A small motor drives a toy's rotor through one pair of spur gears, and this is the driving gear. It turns at up to 32,000 rpm with 1.1 mN m, unlubricated.

Measure from the free end of the motor shaft, toward the motor.

- Shaft: 1 mm diameter, knurled, 4.2 mm long to the motor's face.
- Mating wheel: acetal, 64 teeth, module 0.3, 20° pressure angle, profile shift -0.3, teeth thinned by 0.05 mm. Its face lies from 0.8 to 2.6 mm and may float by 0.3 mm. Centres are 11.25 mm apart.
- Motor mount: its floor begins at 3.4 mm and has a 4.8 mm hole. The gear must pass through it with the motor.

Total backlash should be 0.1 mm. The yearly need is 800,000.

The centres and module give 2 × 11.25 / 0.3 = 75 teeth in all, so this gear has 11. With so few, a standard tooth would be undercut at its root. A profile shift of +0.3 removes most of that and matches the wheel's -0.3.

Tooth force is 1.1 / 1.65 = 0.67 N. Over the wheel's 1.8 mm face, with a form factor of 0.3, that is about 4 MPa, which PA6 bears. PA6 also runs dry against acetal, and 800,000 a year suits moulding.

The gear is 3 mm long, so it covers the wheel's face through its float and ends 0.4 mm short of the mount's floor. At 4.05 mm across the tips it passes the 4.8 mm hole. The 0.95 mm bore presses on the shaft and leaves 0.84 mm of wall under the teeth. Thinning the teeth by 0.05 mm completes the backlash.

CAD program (CadQuery, mm):

```python
"""Pinion."""

import math
import cadquery as cq

MODULE = 0.3
PINION_TEETH = 11
SHIFT = 0.3
BACKLASH = 0.1
MOTOR_SHAFT_D = 1
PINION_W = 3
PRESS = 0.05


def tan(degrees):
    return math.tan(math.radians(degrees))


def polar(r, degrees):
    return r * math.cos(math.radians(degrees)), r * math.sin(math.radians(degrees))


def teeth(count, shift):
    """Involute spur teeth, 20 degrees; a tooth points along +x. The mesh runs with the centres 0.1 off either way."""
    pitch = MODULE * count / 2
    base, tip, root = pitch * math.cos(math.radians(20)), pitch + MODULE * (0.95 + shift), pitch - MODULE * (1.4 - shift)
    start = max(base, root)
    middle = (start + tip) / 2

    def half(r):
        roll = math.acos(base / r)
        thick = MODULE * (math.pi / 2 + 2 * shift * tan(20)) - BACKLASH / 2
        return math.degrees(thick / (2 * pitch) + tan(20) - math.radians(20) - math.tan(roll) + roll)

    s = cq.Workplane("XY").moveTo(*polar(root, half(start) - 360 / count))
    for k in range(count):
        at = 360 * k / count
        s = s.lineTo(*polar(root, at - half(start)))
        if root < start:
            s = s.lineTo(*polar(start, at - half(start)))
        s = (
            s.threePointArc(polar(middle, at - half(middle)), polar(tip, at - half(tip)))
            .lineTo(*polar(tip, at + half(tip)))
            .threePointArc(polar(middle, at + half(middle)), polar(start, at + half(start)))
        )
        if root < start:
            s = s.lineTo(*polar(root, at + half(start)))
    return s.close()


def make_pinion():
    bore = MOTOR_SHAFT_D - PRESS
    return (
        teeth(PINION_TEETH, SHIFT)
        .extrude(PINION_W)
        .faces(">Z")
        .workplane(origin=(0, 0, 0))
        .cskHole(bore, bore + 2 * 0.15, 90)
    )


result = make_pinion()
```
